The stator core of a 1 kW servo motor is 50 mm long and made of 100 identical pieces, so 1.2 million are needed a year.

- Outside: an aluminium frame bored 122 mm (−0.04 to 0) is shrunk over the core. The fit alone must carry 14.3 N m, with a typical pair still tight at a frame temperature of 125 °C.
- Inside: an eight-pole rotor, 72.6 mm in diameter, needs at least 0.5 mm of air all round.
- Winding: twelve coils, one to a tooth, each of 60 turns of 0.71 mm wire. A needle 2 mm wide lays them through the slot openings. Slots are lined with 0.25 mm film.
- Flux: 0.7 mWb a tooth, alternating at up to 200 Hz.
- The pieces must line up when stacked, and the core must be clocked in the frame.

Alternating flux at 200 Hz calls for thin sheet of high resistivity: M400-50A, 0.5 mm thick, blanked in a progressive die.

The outside is 122.2 mm ±0.055, which gives 0.145 to 0.295 mm of interference. Aluminium outgrows steel by about 0.146 mm here at 125 °C, so a mean pair keeps 0.07 mm. The loosest pair keeps nothing, which a heat test must cover.

Teeth 10 mm wide carry 0.7 mWb / 500 mm² = 1.4 T. Behind the slots at least 5.7 mm of yoke carries half that flux at about 1.2 T. The 74 mm bore leaves 0.7 mm of air. Slot mouths are 2.8 mm, so the 2 mm needle passes with 0.4 mm a side.

Six notches of 1.5 mm radius align the stack and clock it. They sit behind teeth, where the yoke has iron to spare.

CAD program (CadQuery, mm):

```python
"""Stator lamination."""

from math import cos, radians, sin, tan
import cadquery as cq

STATOR_D = 122
STATOR_BORE = 74
STATOR_SHRINK = 0.2
LAMINATION_T = 0.5
SLOTS, TOOTH_W, SHOE_BACK, SLOT_FLOOR, SLOT_MOUTH, STACK_NOTCH_R = 12, 10, 39, 53.5, 2.8, 1.5
SLOT_ANGLE = 360 / SLOTS
TEETH = [90 + SLOT_ANGLE * (k + 0.5) for k in range(SLOTS)]


def slot_wall(inset=0):
    """A slot's wall from one shoe's tip round to the other, or a line so far inside it; x runs out along the slot's middle."""
    half = radians(SLOT_ANGLE / 2)
    back, flank, floor = SHOE_BACK + inset, TOOTH_W / 2 + inset, SLOT_FLOOR - inset
    tip = SHOE_BACK * tan(half) - SLOT_MOUTH / 2 / cos(half)
    side = [
        (x * cos(half) + y * sin(half), y * cos(half) - x * sin(half))
        for x, y in ((back, tip), (back, flank), (floor, flank))
    ]
    return [*side, (floor / cos(half), 0), *[(x, -y) for x, y in reversed(side)]]


mouth = STATOR_BORE / 2 - 1
slot = (
    cq.Workplane("XY")
    .polyline([(mouth, -SLOT_MOUTH / 2), *slot_wall(), (mouth, SLOT_MOUTH / 2)])
    .close()
    .extrude(LAMINATION_T)
    .val()
)

result = (
    cq.Workplane("XY")
    .circle((STATOR_D + STATOR_SHRINK) / 2)
    .circle(STATOR_BORE / 2)
    .extrude(LAMINATION_T)
    .polarArray(0, 0, 360, SLOTS)
    .eachpoint(lambda loc: slot.moved(loc), combine="cut")
    # notches that align the stack, and clock it in the frame
    .polarArray(STATOR_D / 2 + 0.5, TEETH[0], 360, SLOTS // 2)
    .circle(STACK_NOTCH_R)
    .cutBlind(LAMINATION_T)
)
```
